- Closes the rear of a servo motor's body; carries the floating bearing, a speed sensor and the feedback receptacle.
- Datum: body's rear face z 0, shaft axis, z rearward, X sideways, Y up.
- Body: 115 square with notched corners, bore 106 with room for a 6 mm spigot; M5 threads at X ±52, Y ±33.
- Bearing 40 x 12 at z −8 to 4, free to slide; a wave spring behind it to z 6 presses with 100 N. Bearing load 142 N across.
- Sensor stator: 69.85 across, front face at z 15, held by three M3 studs on a 62 circle, first at 30°.
- Rear cup: face at z 35, bore 104, socket 6.5 deep; four M4 screws on a 113 circle, first at 22°, reaching 10 in.
- Receptacle: axis at z 21, 61° up from X; flange 25 square, M2.5 holes 19.8 apart, body 17.6 across.
- Joints to body and cup sealed with 1.5 mm O-rings, the receptacle's with a 1 mm flat gasket under its flange; IP65, about 100 °C. 3,000 a year.

Bearing, sensor stator and cup all have to sit true to the body, so I put their seats in one A356 casting from a gravity die and turn it from both sides.

A 5.5 mm plate takes the M5 screws. Behind it the wall is 112 round, with shallow flutes that give the key room at the screw heads. A 4 mm web carries a hub 50 across, which leaves 5 mm round the bearing. The bearing bore runs on to z 6, where its floor backs the spring.

The sensor stator drops into a 70 bore, 5 deep, which centres it; bosses under it take the studs in M3 threads 9 deep. Four lugs hold the cup's screws in threads 12 deep.

The receptacle gets a milled pad 59.5 from the axis with an 18 mm hole. Its M2.5 holes are blind, so water cannot follow the screws. Both spigots carry an O-ring in a groove that squeezes the cord by a fifth.

CAD program (build123d, mm):

```python
"""Rear shield."""

from math import cos, radians, sin, tan
from build123d import *

FRAME = 115
GRAVITY_DRAFT, DIE_DRAFT = 1.5, 1.0
GRAVITY_STOCK = 1.0
SPIGOT_PLAY = 0.07  # off the spigot's diameter
SPIGOT_LENGTH = 6
GLAND_WIDTH = 2.2
GLAND_DEPTH = 1.2
GLAND_LAND = 1.6
TAP_DRILL = {2.5: 2.05, 3: 2.5, 4: 3.3, 5: 4.2, 6: 5.0}
CLEARANCE = {3: 3.4, 4: 4.5, 5: 5.5}
DRILL_POINT = 140
FLANGE_THICK = 10
TIE_X, TIE_Y = 52, 33
TIE_POINTS = [(sx * TIE_X, sy * TIE_Y) for sx, sy in ((1, 1), (-1, 1), (-1, -1), (1, -1))]
REAR_BEARING, REAR_BEARING_AT = (17, 40, 12), 205  # 6203, the floating bearing
WAVE_GAP = 2
REAR_BEARING_END = REAR_BEARING_AT + REAR_BEARING[2]
HOUSING_LENGTH = 203
REAR_AT = FLANGE_THICK + HOUSING_LENGTH
NOTCH, NOTCH_ROOT = 38, 8
GROOVE_DEPTH = 1.5
PROFILE_EDGE = 0.5
REAR_REGISTER = 106
REAR_PLATE, REAR_LENGTH, ROUND_D = 5.5, 35, 112
LUG_CIRCLE = 113
LUG_FIRST = 22
LUG_D = 8.8
LUG_THREAD = 12
CUP_REGISTER = 104
REAR_WEB, REAR_HUB_D, REAR_HUB_HOLE, REAR_ROOM_D = (1, 5), 50, 30, 98
PAD_ANGLE, PAD_HEIGHT, PAD_WIDE, PAD_AT = 61, 59.5, 28, 234
SIGNAL_FLANGE = 25
SIGNAL_HOLES = 19.8
SIGNAL_BORE = 18
SIGNAL_THREAD = 5.4
TACHO_AT = 228
TACHO_D = 70
TACHO_REGISTER = 5
TACHO_YOKE = 27
TACHO_CIRCLE, TACHO_FIRST, TACHO_BOSS, TACHO_THREAD = 62, 30, 8, 9
LOW = (Align.CENTER, Align.CENTER, Align.MIN)


def slope(length, angle):
    return length * tan(radians(angle))


def polar(r, angle):
    return r * cos(radians(angle)), r * sin(radians(angle))


def ring_of(circle, count, first=0):
    return [polar(circle / 2, first + 360 * k / count) for k in range(count)]


def square_of(side):
    return [(sx * side / 2, sy * side / 2) for sx, sy in ((1, 1), (-1, 1), (-1, -1), (1, -1))]


def outline(points, plane=Plane.XY):
    """A closed outline; a third number rounds that corner."""
    with BuildSketch(plane) as sketch:
        with BuildLine():
            Polyline(*[p[:2] for p in points], close=True)
        make_face()
        for radius in sorted({p[2] for p in points if len(p) > 2}):
            fillet([v for v in sketch.vertices() if any(p[2:] == (radius,) and abs(v.X - p[0]) + abs(v.Y - p[1]) < 1e-4 for p in points)], radius)
    return sketch.sketch


def section(contour):
    return outline(contour, Plane.XZ)


def tapped_hole(size, thread, drilled):
    """A blind tapped hole that goes down from the origin."""
    core = TAP_DRILL[size] / 2
    with BuildPart() as hole:
        revolve(section([(0, 0), (size / 2, 0), (size / 2, -thread), (core, -thread), (core, -drilled), (0, -drilled - slope(core, 90 - DRILL_POINT / 2))]), Axis.Z)
    return hole.part


def spigot(register, root, way):
    """The contour of a spigot from its tip to its root; way is 1 if it points to the rear."""
    r, tip = (register - SPIGOT_PLAY) / 2, root + way * SPIGOT_LENGTH
    return [(r - 0.4, tip), (r, tip - way * 0.8), (r, root)]


def gland(register, root, way):
    """An O-ring groove in a spigot: radius of its floor, and its two flanks."""
    return register / 2 - GLAND_DEPTH, *sorted((root + way * GLAND_LAND, root + way * (GLAND_LAND + GLAND_WIDTH)))


def groove_section(floor, z0, z1):
    return section([(floor, z0), (floor + 2, z0), (floor + 2, z1), (floor, z1)])


def housing_outline(grooves=(), inset=0.0):
    """The frame's section: a square whose corners are notched for the mounting bolts."""
    half, notch, edge = FRAME / 2 - inset, NOTCH - inset, PROFILE_EDGE
    side = [p for a, b in grooves for p in ((half, a, edge), (half - GROOVE_DEPTH, a, edge), (half - GROOVE_DEPTH, b, edge), (half, b, edge))] + [(half, notch, 2 * edge)]
    quarter = [*side, (notch, notch, NOTCH_ROOT + inset), *[(y, x, r) for x, y, r in reversed(side)]]
    return [(x * c - y * s, x * s + y * c, r) for c, s in ((1, 0), (0, 1), (-1, 0), (0, -1)) for x, y, r in quarter]


REAR_HUB_FRONT, WAVE_SEAT = REAR_BEARING_AT - REAR_AT - 0.5, REAR_BEARING_END + WAVE_GAP - REAR_AT
TACHO_SEAT = TACHO_AT - REAR_AT
REAR_SPIGOT_CUT = [(REAR_REGISTER / 2 - 6, -SPIGOT_LENGTH), *spigot(REAR_REGISTER, 0, -1), (FRAME * 0.62, 0)]
REAR_BORE_CUT = [(REAR_BEARING[1] / 2 + 0.6, REAR_HUB_FRONT), (REAR_BEARING[1] / 2, REAR_HUB_FRONT + 0.6), (REAR_BEARING[1] / 2, WAVE_SEAT), (REAR_HUB_HOLE / 2 - 1, WAVE_SEAT)]
CUP_SPIGOT_CUT = [(REAR_ROOM_D / 2 - 1.5, REAR_LENGTH + SPIGOT_LENGTH), *spigot(CUP_REGISTER, REAR_LENGTH, 1), (FRAME * 0.56, REAR_LENGTH)]
TACHO_SEAT_CUT = [(TACHO_D / 2 + 0.6, TACHO_SEAT + TACHO_REGISTER), (TACHO_D / 2, TACHO_SEAT + TACHO_REGISTER - 0.6), (TACHO_D / 2, TACHO_SEAT), (TACHO_YOKE - 2, TACHO_SEAT)]
REAR_GLAND, CUP_GLAND = gland(REAR_REGISTER, 0, -1), gland(CUP_REGISTER, REAR_LENGTH, 1)
PAD = Plane((*polar(PAD_HEIGHT, PAD_ANGLE), PAD_AT - REAR_AT), x_dir=(0, 0, 1), z_dir=(*polar(1, PAD_ANGLE), 0))
PAD_FLAT = SIGNAL_FLANGE / 2 + 0.5  # the milled face begins this far before the receptacle's axis


def lug_outline(grow):
    """A screw lug on the X axis, round at the tip and spreading into the wall."""
    r, tip, root = LUG_D / 2 + grow, LUG_CIRCLE / 2 + LUG_D / 2 + grow, REAR_ROOM_D / 2 - 1
    return [(root, -r - 2.2), (tip, -0.83 * r, r - 0.15), (tip, 0.83 * r, r - 0.15), (root, r + 2.2)]


def pad_outline(grow):
    half, top = PAD_WIDE / 2 + grow, PAD_HEIGHT + GRAVITY_STOCK + grow
    return [(top - 14, -half), (top, -half, 2 + grow), (top, half, 2 + grow), (top - 14, half)]


def drafted(shape, z0, z1, draft=GRAVITY_DRAFT):
    """A body of that outline which narrows from z0 to z1."""
    with BuildPart() as body:
        loft([outline(shape(slope(z1 - z0, draft)), Plane.XY.offset(z0)), outline(shape(0), Plane.XY.offset(z1))], ruled=True)
    return body.part


def rear_shield_casting():
    s, draft, length = GRAVITY_STOCK, GRAVITY_DRAFT, REAR_LENGTH + 2 * GRAVITY_STOCK
    grow, (web0, web1), tip = slope(length - s, draft), REAR_WEB, REAR_LENGTH + SPIGOT_LENGTH + s
    parting, lug, pad = Plane.XY.offset(-s), drafted(lug_outline, -s, REAR_LENGTH + s, DIE_DRAFT), drafted(pad_outline, -s, REAR_LENGTH + s)
    plate = drafted(lambda more: housing_outline(inset=0.15 - more), -s, REAR_PLATE)
    with BuildPart() as casting:
        with BuildSketch(parting):
            Circle(ROUND_D / 2 + grow)
        extrude(amount=length, taper=draft)
        # shallow flutes give the key room at the four screws
        with Locations(*[(x, y, REAR_PLATE) for x, y in TIE_POINTS]):
            Cone(5.4, 6.4, length - REAR_PLATE, align=LOW, mode=Mode.SUBTRACT)
        add(plate)
        with PolarLocations(0, 4, LUG_FIRST):
            add(lug)
        add(pad, rotation=(0, 0, PAD_ANGLE))
        with Locations((0, 0, REAR_LENGTH / 2)):
            Cylinder(REAR_ROOM_D / 2 + 1, 2 * length, mode=Mode.SUBTRACT)
        # wall, both spigots, web, bearing hub and the tachometer's seat
        r_spigot, r_hub, r_seat = REAR_REGISTER / 2 + s, REAR_HUB_D / 2, TACHO_D / 2
        revolve(section([
            (r_spigot - 0.3, -SPIGOT_LENGTH - s), (r_spigot, -s, 1.6), (r_spigot + 2, -s), (r_spigot, web1), (CUP_REGISTER / 2 + s, REAR_LENGTH + s), (CUP_REGISTER / 2 + s - 0.3, tip), (REAR_ROOM_D / 2, tip), (REAR_ROOM_D / 2 - 1.2, web1, 2),
            (r_seat + 4.2, web1, 2), (r_seat + 3.6, TACHO_SEAT + TACHO_REGISTER + s), (r_seat - s, TACHO_SEAT + TACHO_REGISTER + s), (r_seat - s - 0.6, web1, 2),
            (r_hub - 1, web1, 1), (r_hub - 1.4, WAVE_SEAT + 3), (REAR_HUB_HOLE / 2, WAVE_SEAT + 3), (REAR_HUB_HOLE / 2 + 0.2, WAVE_SEAT - s),
            (REAR_BEARING[1] / 2 - s - 0.5, WAVE_SEAT - s, 1), (REAR_BEARING[1] / 2 - s, REAR_HUB_FRONT - s), (r_hub, REAR_HUB_FRONT - s), (r_hub + 0.4, web0, 2),
            (r_spigot - 5.4, web0, 2), (r_spigot - 5, -SPIGOT_LENGTH - s)]), Axis.Z)
        with BuildSketch(Plane.XY.offset(web1 - 1)):
            with PolarLocations(TACHO_CIRCLE / 2 + 0.5, 3, TACHO_FIRST):
                RectangleRounded(TACHO_BOSS + 1.6, TACHO_BOSS + 0.6, 3)
        extrude(amount=TACHO_SEAT + s - web1 + 1, taper=draft)
    return casting.part


with BuildPart() as shield:
    add(rear_shield_casting())
    for cut, z in ((REAR_SPIGOT_CUT, -12), (CUP_SPIGOT_CUT, 45)):
        revolve(section([*cut, (cut[-1][0], z), (cut[0][0], z)]), Axis.Z, mode=Mode.SUBTRACT)
    for cut, r, z in ((REAR_BORE_CUT, 30, -12), (TACHO_SEAT_CUT, 42, 25)):
        revolve(section([(0, z), (r, z), (r, cut[0][1]), *cut, (0, cut[-1][1])]), Axis.Z, mode=Mode.SUBTRACT)
    for groove in (REAR_GLAND, CUP_GLAND):
        revolve(groove_section(*groove), Axis.Z, mode=Mode.SUBTRACT)
    with Locations(*[(x, y, REAR_PLATE) for x, y in TIE_POINTS]):
        Hole(CLEARANCE[5] / 2, REAR_PLATE)
    with Locations(*[(x, y, REAR_LENGTH) for x, y in ring_of(LUG_CIRCLE, 4, LUG_FIRST)]):
        add(tapped_hole(4, LUG_THREAD, LUG_THREAD + 2.5), mode=Mode.SUBTRACT)
    with Locations(*[(x, y, TACHO_SEAT) for x, y in ring_of(TACHO_CIRCLE, 3, TACHO_FIRST)]):
        add(tapped_hole(3, TACHO_THREAD, TACHO_THREAD + 2), mode=Mode.SUBTRACT)
    # the seat of the feedback receptacle
    with Locations(PAD):
        with Locations((-PAD_FLAT, 0)):
            Box(30, PAD_WIDE + 4, 3, align=(Align.MIN, Align.CENTER, Align.MIN), mode=Mode.SUBTRACT)
        Hole(SIGNAL_BORE / 2, 13)
        with Locations(*square_of(SIGNAL_HOLES)):
            add(tapped_hole(2.5, SIGNAL_THREAD, SIGNAL_THREAD + 0.8), mode=Mode.SUBTRACT)

result = shield.part
```
